Two angular contact bearings, 60 × 95 × 18, carry a robot joint. A ring between their inner rings sets their preload, and that ring is your part.

The shaft is 60 mm. The housing has a land between its two bearing seats, 87 mm in bore and nominally 15 long, and the bearings are matched so that the preload is right when the ring is as long as that land, within 0.01 mm. A lock nut clamps the stack; allow 10 kN. The inner rings reach out to 71 mm diameter, and nothing may touch the seals or outer rings beyond that.

The bearings are pressed in before the shaft comes, so the ring must not drop out of line meanwhile. It turns with the shaft. Sixty a year.

No drawing tolerance on two separate parts would give 0.01 mm reliably, so each ring is turned from 6061 tube and then faced to the measured land of the housing it will stay with. At 60 a year that hand-matching is practical.

The ring is 15 mm long with a bore of 60.1. Its ends are 67 mm across, which bears on the inner rings and stays clear of the seals. Inside the chamfers each face has about 490 mm², but the inner rings' own corners are rounded and take up to 2 mm off their bore edge. That leaves at least 200 mm² in contact, from 64 to 66 mm across, so 10 kN presses with 50 MPa at most, which aluminium takes easily.

Left at 67 mm, the ring could sag 10 mm inside the housing and block the shaft. So a collar of 86.6 mm stands in its middle and centres it in the 87 mm land with 0.2 mm a side. The collar stops 3 mm short of both faces and so never meets an outer ring.

CAD program (build123d, mm):

```python
"""Joint spacer."""

import math
from build123d import *

LEAD_IN = 0.5
SHAFT_D = 60
HUB_Z = 54
HUB_END = 105
JOINT_BEARING = (SHAFT_D, 95, 18)
JOINT_SPACER = (SHAFT_D, 67, HUB_END - HUB_Z - 2 * JOINT_BEARING[2], 86.6)


def band(circles, inset=0, z=0):
    """The face inside an outline."""
    rounds = [(Vector(x, y, z), r - inset) for x, y, r in circles]
    runs, edges = [], []
    for (a, ra), (b, rb) in zip(rounds, rounds[1:] + rounds[:1]):
        way = (b - a).normalized().rotate(Axis.Z, math.degrees(math.asin((ra - rb) / (b - a).length)))
        out = Vector(way.Y, -way.X)
        runs.append((a + out * ra, b + out * rb, way))
    for (start, end, way), (onward, _, _) in zip(runs, runs[1:] + runs[:1]):
        edges.append(Edge.make_line(start, end))
        if (onward - end).length > 1e-6:
            edges.append(Edge.make_tangent_arc(end, way, onward))
    return Face(Wire(edges))


def half_section(profile):
    """A turned profile as a face (x is the radius), with a lead-in on each square outer corner that has room for one."""
    corners = [Vector(p[0] / 2, p[1]) for p in profile]
    outline = []
    for k, here in enumerate(corners):
        before, after = corners[k - 1] - here, corners[(k + 1) % len(corners)] - here
        a, b = before.normalized(), after.normalized()
        outer = b.cross(a).Z > 0
        if len(profile[k]) == 3:
            centre = here + (a + b) * (profile[k][2] / abs(a.cross(b).Z))
            outline.append((centre.X, centre.Y, profile[k][2] * (1 if outer else -1)))
        elif outer and here.X and abs(a.dot(b)) < 0.1 and min(before.length, after.length) >= 2:
            outline += [(p.X, p.Y, 0) for p in (here + a * LEAD_IN, here + b * LEAD_IN)]
        else:
            outline.append((here.X, here.Y, 0))
    return band(outline)


def turned(profile):
    with BuildPart() as blank:
        revolve(Plane.XZ * half_section(profile), Axis.Z)
    return blank.part


def make_spacer(*sizes):  # between the inner rings of a pair of bearings
    return turned(spacer(*sizes))


def spacer(bore, across, length, collar=0):
    """A collar centres it in its housing until the shaft comes."""
    middle = [(across, 3), (collar, 3), (collar, length - 3), (across, length - 3)] if collar else []
    return [(bore + 0.1, 0), (across, 0), *middle, (across, length), (bore + 0.1, length)]


result = make_spacer(*JOINT_SPACER)
```
